Behind the roller of a robot vacuum cleaner, grit escapes along the floor. A wiper at the rear edge of the mouth shall hold it back. Sizes in mm, ahead of that edge and above the floor.

- The mouth is 148 wide. Two crossbars, 1.4 wide, cross it 24.6 to each side of its middle.
- Behind the edge, the guard's inner face is at 6.7 and its underside at 5. A clamping bar, between 2 and 8 behind the edge, comes down to 8.7.
- The roller's tips run at a radius of 20 about an axis 17 ahead and 19.5 up.
- The floor is hard, with joints and strips. The robot moves forward at 0.29 m/s and sometimes back.
- Drag should be small, and floors must not be marked.
- 100,000 a year.

The wiper has to bend both ways and leave no marks, so it is a thin blade of TPE, injection moulded in one piece with its foot.

The foot reaches 6 mm behind the edge, so the bar holds 4 mm of it. It is 2.2 mm thick in a 2 mm gap; the squeeze of 0.2 mm keeps it from creeping out.

The blade hangs just ahead of the mouth's edge. It tapers from 0.9 mm to 0.7 mm and reaches 0.3 mm below floor level, enough to trail on the floor with little drag. Its free height lets it fold over strips: 7 mm when it bends ahead, but 5.3 mm when the robot moves forward, since the blade then bends back over the guard's lower edge.

The foot's upper front corner is slanted, which keeps about 0.5 mm from the roller's tips. Two slits of 1.8 mm let the crossbars through. At 147 mm long, it has 0.5 mm free at each end of the mouth.

The model, in build123d:

```python
"""Scraper lip. +x is the robot's right, +y ahead, z up from the floor; the mouth's rear edge lies at y = -50, its middle at x = 4.4."""

import math
from build123d import *

DRAFT = 0.6
MOUTH_MID = 4.4
LIP_PRESS = 0.3
GUARD_Z = 5
GUARD_T = 1.7
MOUTH_W, MOUTH_Y, CROSSBAR = 148, (-50, -13), 24.6
SCRAPER_Z = 8.7
ADD = Mode.ADD
CUT = Mode.SUBTRACT
ASIDE = Mode.PRIVATE
SIDES = (1, -1)


def poly(*corners):
    """A polygon; a corner's third number is its radius."""
    with BuildSketch() as sketch:
        with BuildLine():
            Polyline(*[c[:2] for c in corners], close=True)
        make_face()
        for x, y, r in (c for c in corners if c[2:] and c[2]):
            fillet(sketch.vertices().sort_by_distance((x, y, 0))[0], r)
    return sketch.sketch


def rect(x0, x1, y0, y1, r=0):
    return poly((x0, y0, r), (x1, y0, r), (x1, y1, r), (x0, y1, r))


def patch(x, y, w, h, r=0):
    return rect(x - w / 2, x + w / 2, y - h / 2, y + h / 2, r)


def rise(sketches, z0, z1, draft=DRAFT, mode=ADD, on=Plane.XY, rim=0):
    """Extrudes from z0 to z1 above the plane; the sides lean in by the draft on the way. rim: the radius round its far end."""
    start = on.offset(z0)
    neutral = Plane(start.origin, z_dir=on.z_dir * math.copysign(1, z1 - z0))
    solids = []
    for face in (f for s in (sketches if isinstance(sketches, list) else [sketches]) for f in s.faces()):
        solid = Solid.extrude(start.location * face, on.z_dir * (z1 - z0))
        sides = [f for f in solid.faces() if abs(f.normal_at().dot(on.z_dir)) < 0.5]
        solid = solid.draft(sides, neutral, draft) if draft else solid
        solids.append(solid.fillet(rim, solid.faces().sort_by(Axis(neutral.origin, neutral.z_dir))[-1].edges()) if rim else solid)
    if mode != ASIDE:
        add(solids, mode=mode)
    return solids


ACROSS = Plane.YZ  # sketches of (y, z), heights along x

y, half, seat_z, top = MOUTH_Y[0], MOUTH_W / 2 - 0.5, GUARD_Z + GUARD_T, SCRAPER_Z + 0.2
with BuildPart() as lip:
    rise(poly((y - 6, seat_z), (y + 0.1, seat_z), (y + 0.2, -LIP_PRESS), (y + 0.9, -LIP_PRESS), (y + 1, seat_z), (y - 1, top), (y - 6, top)), MOUTH_MID - half, MOUTH_MID + half, 0, on=ACROSS)
    rise([patch(MOUTH_MID + s * CROSSBAR, y + 0.9, 1.8, 2) for s in SIDES], -1, top, 0, CUT)

result = lip.part
```
